This plate closes one end of the tilting cradle of a bench welding positioner and carries a pivot stub and the tilt stops. Measured from the tilt axis, the cradle's channel is 127 mm wide inside, with its roof's underside 36 mm up, inner bends of 4 mm radius and walls that end 16.5 mm below the axis. The stub has a 20 mm pilot on the axis and four M6 screws on a 48 mm circle at 0, 90, 180 and 270 degrees. Four more M6 screws, with 10.5 mm heads, must pass through to the far end at 45 degrees on the same circle. Two M8 stop screws sit 58 mm to either side and 27 mm below the axis; each may take 3.5 kN sideways, and the stub then takes as much. Along the axis 8.5 mm is free before the next plate. Yearly need: 400.

The plate must weld into the channel, take threads and stay within 8.5 mm, so it is 8 mm S235, laser-cut. That gives the M8 stop screws a full diameter of thread. Its upper part is 126.6 mm wide, 0.2 mm clear of each wall, and its top corners have a 4.5 mm radius to pass the channel's bends.

The stop screws lie below the channel's walls. There the plate widens to 135 mm, in two ears that reach 37 mm below the axis and leave at least 5.5 mm of steel round each thread.

The far screws pass through four 11 mm holes, between the stub's own M6 threads. About 10 mm of steel remains between neighbouring holes, and 8.5 mm between an access hole and the 20 mm pilot bore. Welding distorts the plate, so the stub's face and bore are machined afterwards.

The model, in build123d:

```python
"""Left end plate."""

import math
from build123d import *

PLATE_T, PLATE_R = 4, 4
STUB_PCD = 48
STUB_PILOT = 20
RIGHT_STUB_ANGLE, LEFT_STUB_ANGLE, ACCESS_D = 45, 0, 11  # a driver reaches the right stub's screws through the left end plate
CRADLE_W = 135
CRADLE_TOP, CRADLE_SEAM, CRADLE_LOW = 40, -17, -37
END_T = 8
END_GAP = 0.2
BASE_GAP = 0.5
END_SCREW_Z, STOP_SCREW_Y, SECTOR_SCREW_Y = -27, 58, 34
PIN_AT = (44, -11)


def polar(r, angle):
    return r * math.cos(math.radians(angle)), r * math.sin(math.radians(angle))


def ring_of(circle, count=4, start=45):
    """Places evenly spaced on a pitch circle."""
    return [polar(circle / 2, start + 360 * k / count) for k in range(count)]


def rounded(points):
    """A polygon; a third number at a corner is its radius."""
    with BuildSketch(mode=Mode.PRIVATE) as outline:
        with BuildLine():
            Polyline(*[p[:2] for p in points], close=True)
        make_face()
        for x, y, r in [p for p in points if len(p) > 2]:
            fillet(outline.vertices().sort_by_distance((x, y, 0))[0], r)
    return outline.sketch


RIGHT_STUB_HOLES, LEFT_STUB_HOLES = ring_of(STUB_PCD, 4, RIGHT_STUB_ANGLE), ring_of(STUB_PCD, 4, LEFT_STUB_ANGLE)
SECTOR_HOLES, STOP_HOLES, PIN_HOLES = [[(k * y, z) for k in (-1, 1)] for y, z in ((SECTOR_SCREW_Y, END_SCREW_Z), (STOP_SCREW_Y, END_SCREW_Z), PIN_AT)]


def end_plate(lower, *holes):
    """Fills the channel's end; lower is the outline of its rear half below that, and holes are a diameter and its places."""
    half, top = CRADLE_W / 2 - PLATE_T - END_GAP, CRADLE_TOP - PLATE_T
    side = [*lower(half), (half, top, PLATE_R + 0.5)]
    with BuildPart() as plate:
        with BuildSketch():
            add(rounded(side + [(-p[0], *p[1:]) for p in side[::-1]]))
            Circle(STUB_PILOT / 2, mode=Mode.SUBTRACT)
            for d, places in holes:
                with Locations(places):
                    Circle(d / 2, mode=Mode.SUBTRACT)
        extrude(amount=END_T)
    return plate.part


under = CRADLE_SEAM + BASE_GAP - END_GAP
ears = lambda half: [(CRADLE_W / 2, CRADLE_LOW), (CRADLE_W / 2, under), (half, under)]

result = end_plate(ears, (6, LEFT_STUB_HOLES), (ACCESS_D, RIGHT_STUB_HOLES), (8, STOP_HOLES))
```
